- Clamps one end of a gear housing's hood to the lower half, and helps to part them for service.
- Datum: on the split, at the housing's centre line, level with the ends of the two bearing bars.
- The hood's end plate stands 8 mm out from the datum and is 216 mm wide. The bar ends show on both sides of it, out to 155 mm.
- The lower flange is 13 mm thick and reaches 44 mm out. It has M12 threads at ±62 mm and a 10 mm dowel hole at −90 mm, all 31 mm out.
- The dowel at the housing's other end is 108 mm off centre.
- The joint is stuck with sealing compound. Six larger bolts elsewhere carry the gear load.
- 25 a year.

A flat S235 plate, laser-cut, does the job. It is 250 mm wide and 44 mm deep, to match the lower flange, with a 216 × 8 mm notch that fits round the hood's end. The two ears left beside the notch are 17 mm wide and butt on the bearing bars, so the flange can be welded to both.

The thickness is 16 mm. That gives nine pitches to an M12 thread at the middle, where a flange bolt is screwed in to push the halves apart and break the compound.

The clamping holes are 13.5 mm, with 24 mm spotfaces 1 mm deep, because the plate's top may not be square to the holes after welding. The dowel hole is reamed through both flanges together. Since it sits 90 mm off centre here and 108 mm at the far end, the hood can't be fitted the wrong way round.

The model, in FreeCAD:

```python
"""Upper input flange."""

import FreeCAD as App
import Part
from FreeCAD import Vector

BAR_L = 616
FLANGE_W = 250
FLANGE_Y = 352
FLANGE_ROW = 339
UPPER_FLANGE_T = 16
FLANGE_BOLT_X, FLANGE_M, FLANGE_CLEAR, SPOTFACE_D, SPOTFACE_DEPTH = (-62, 62), 12, 13.5, 24, 1
DOWEL_X = (-108, -90)
DOWEL_D = 10
HOOD_W = 216
HOOD_T = 8
HOOD_Y = BAR_L / 2 + HOOD_T


def flange_row(*across, z=0):
    return [Vector(x, FLANGE_ROW - BAR_L / 2, z) for x in across]


def make_flange(thickness, notch_w, notch_y, hole, dowel_x):
    """Notched round the end of the housing, so that its ears butt on the bearing bars."""
    flange = Part.makeBox(FLANGE_W, FLANGE_Y - BAR_L / 2, thickness, Vector(-FLANGE_W / 2, 0, 0))
    notch = Part.makeBox(notch_w, notch_y - BAR_L / 2, thickness, Vector(-notch_w / 2, 0, 0))
    holes = [Part.makeCylinder(hole / 2, thickness, p) for p in flange_row(*FLANGE_BOLT_X)]
    for p in flange_row(dowel_x):
        holes.append(Part.makeCylinder(DOWEL_D / 2, thickness, p))  # H7, reamed through both halves together
    return flange.cut([notch] + holes)


def make_upper_flange(dowel_x=DOWEL_X[0]):
    plate = make_flange(UPPER_FLANGE_T, HOOD_W, HOOD_Y, FLANGE_CLEAR, dowel_x)
    spotfaces = [
        Part.makeCylinder(SPOTFACE_D / 2, SPOTFACE_DEPTH, p)
        for p in flange_row(*FLANGE_BOLT_X, z=UPPER_FLANGE_T - SPOTFACE_DEPTH)
    ]
    return plate.cut(spotfaces)


plate = make_upper_flange(DOWEL_X[1])
jack_holes = [Part.makeCylinder(FLANGE_M / 2, UPPER_FLANGE_T, p) for p in flange_row(0)]
flange = plate.cut(jack_holes)  # a flange bolt screwed in here jacks the hood off

result = flange
Part.show(result)
```
